The blade of a 200 A knife switch turns on a 6 mm shank between two 18 mm wide leaves set 2 mm apart, and enters a jaw of equal width and gap centred 60 mm along; a fixed horn below the pivot comes within 12.9 mm of its axis. Measured from the pivot, with the blade level, the handle block's front face is centred 85 mm along and 2 mm up, its axis rising at 38 degrees; it has a groove 4 mm wide and deep, then a socket 16.3 x 2.1 mm whose floor lies 10 mm behind the face. An M6 stud on that axis comes 7 mm out of the face into a nut 10 mm across flats and 5.2 mm thick, which the blade must keep from turning at 1 N·m; 30,000 a year.

The gap between the leaves fixes the thickness at 2 mm. With 18 mm of depth that gives 36 mm², 5.6 A/mm² at 200 A, in hard copper strip, blanked and tinned.

The heel is square with 1 mm corners and reaches 12.3 mm, so it passes the horn. The far end cranks up by 38 degrees and splits into two prongs, 16 mm wide overall, that fill the socket to its floor. Between them a 6.2 mm slot clears the stud. Across it lies a second slot, 10.2 x 5.4 mm, where the nut sits with its flats against the copper and cannot turn. At least 3 mm of copper stays beside it.

A closed die flattens the blank and coins the rest: a bevel 24 mm long on both sides of the lower edge at the jaw, 0.4 mm deep, to lead it in, and pits 0.6 mm wide every 3 mm, which hold contact grease.

CAD program (CadQuery, mm):

```python
"""Blade, lying flat: from the pivot x runs along it and y up; z is its thickness."""

from math import cos, radians, sin
import cadquery as cq

POST_Y = 30
BAR_T, BAR_W = 2, 18  # the leaves are as wide
CORNER_R = 1  # punches leave no sharp corners
PIVOT_HOLE = 6.2
CRANK = 38
HANDLE_Y, HANDLE_Z = 85, 2  # from the pivot to the middle of the handle block's front face; u runs from there along the handle, v across it
KNEE_V, KNEE_R = 10, 10
END_V = 8  # both prongs end this far from the stud, so the block fits either way up
STIPPLE_PITCH, STIPPLE_D, STIPPLE_DEPTH = 3, 0.6, 0.15
LEAD_L, LEAD_H, LEAD_T = 24, 1, 0.4  # a bevel coined on each side of the edge that enters the jaw
NUT_U, NUT_SLOT_L, NUT_SLOT_W, NUT_SLOT_R = -0.5, 5.4, 10.2, 0.4  # keeps an ISO 4032 M6 nut from turning by its flats
STUD_SLOT_U = -8.5
STUD_SLOT_W = 6.2
STUD_SLOT_R = 2
GROOVE_DEPTH = 4
SEAT_DEPTH = 6
HALF = BAR_W / 2
SEAT_U = GROOVE_DEPTH + SEAT_DEPTH
PRONG_U = (HALF - HANDLE_Z - END_V * cos(radians(CRANK))) / sin(radians(CRANK))
KNEE_U = (KNEE_V * cos(radians(CRANK)) - HALF - HANDLE_Z) / sin(radians(CRANK))


def on_crank(u, v, radius):
    c, s = cos(radians(CRANK)), sin(radians(CRANK))
    return HANDLE_Y + u * c - v * s, HANDLE_Z + u * s + v * c, radius


def crank_slot(start, end, width, radius):
    return [on_crank(u, side * width / 2, radius) for u, side in ((start, -1), (end, -1), (end, 1), (start, 1))]


BLADE = [(-HALF, HALF, CORNER_R), (-HALF, -HALF, CORNER_R), on_crank(KNEE_U, -KNEE_V, KNEE_R),
         on_crank(0, -KNEE_V, CORNER_R), on_crank(GROOVE_DEPTH - CORNER_R, -END_V, CORNER_R),
         on_crank(SEAT_U, -END_V, CORNER_R), on_crank(SEAT_U, END_V, CORNER_R), on_crank(PRONG_U, END_V, CORNER_R)]
NUT_SLOT = crank_slot(NUT_U - NUT_SLOT_L, NUT_U, NUT_SLOT_W, NUT_SLOT_R)
STUD_SLOT = crank_slot(STUD_SLOT_U, SEAT_U + 2 * STUD_SLOT_R, STUD_SLOT_W, STUD_SLOT_R)


def outline(corners):
    """A plate from its corners."""
    plate = (
        cq.Workplane("XY", origin=(0, 0, -BAR_T / 2))
        .polyline([corner[:2] for corner in corners])
        .close()
        .extrude(BAR_T)
    )
    for x, y, radius in corners:
        plate = plate.edges(cq.selectors.NearestToPointSelector((x, y, 0))).fillet(radius)
    return plate


def blade_blank():
    """The end is cranked up, with a cross-shaped slot for the handle's stud and its nut."""
    return (
        outline(BLADE)
        .cut(outline(NUT_SLOT))
        .cut(outline(STUD_SLOT))
        .faces(">Z")
        .workplane(origin=(0, 0, 0))
        .hole(PIVOT_HOLE)
    )


blank = blade_blank()
solid = blank.solids().val()
rims = blank.faces(">Z").val().Wires()
rows, columns = BAR_W // STIPPLE_PITCH, (HANDLE_Y + BAR_W) // STIPPLE_PITCH
grid = [((i + 0.5) * STIPPLE_PITCH - HALF, (j + 0.5) * STIPPLE_PITCH - HALF) for i in range(columns) for j in range(rows)]
stipple = [
    (x, y)
    for x, y in grid
    if solid.isInside(cq.Vector(x, y, 0))
    and min(rim.distance(cq.Vertex.makeVertex(x, y, BAR_T / 2)) for rim in rims) > STIPPLE_D
]

lead = (
    cq.Workplane("YZ", origin=(2 * POST_Y - LEAD_L / 2, 0, 0))
    .polyline([(-HALF, BAR_T / 2), (-HALF, BAR_T / 2 - LEAD_T), (LEAD_H - HALF, BAR_T / 2)])
    .close()
    .extrude(LEAD_L)
)
blade = blank.cut(lead).cut(lead.mirror("XY"))

# pits of the flattening die, which hold the contact grease
pit = cq.Solid.makeCone(STIPPLE_D / 2, 0, STIPPLE_DEPTH, cq.Vector(0, 0, 0), cq.Vector(0, 0, -1))
pits = (
    cq.Workplane("XY", origin=(0, 0, BAR_T / 2))
    .pushPoints(stipple)
    .eachpoint(lambda at: pit.moved(at), True)
)
blade = blade.cut(pits).cut(pits.mirror("XY"))

result = blade
```
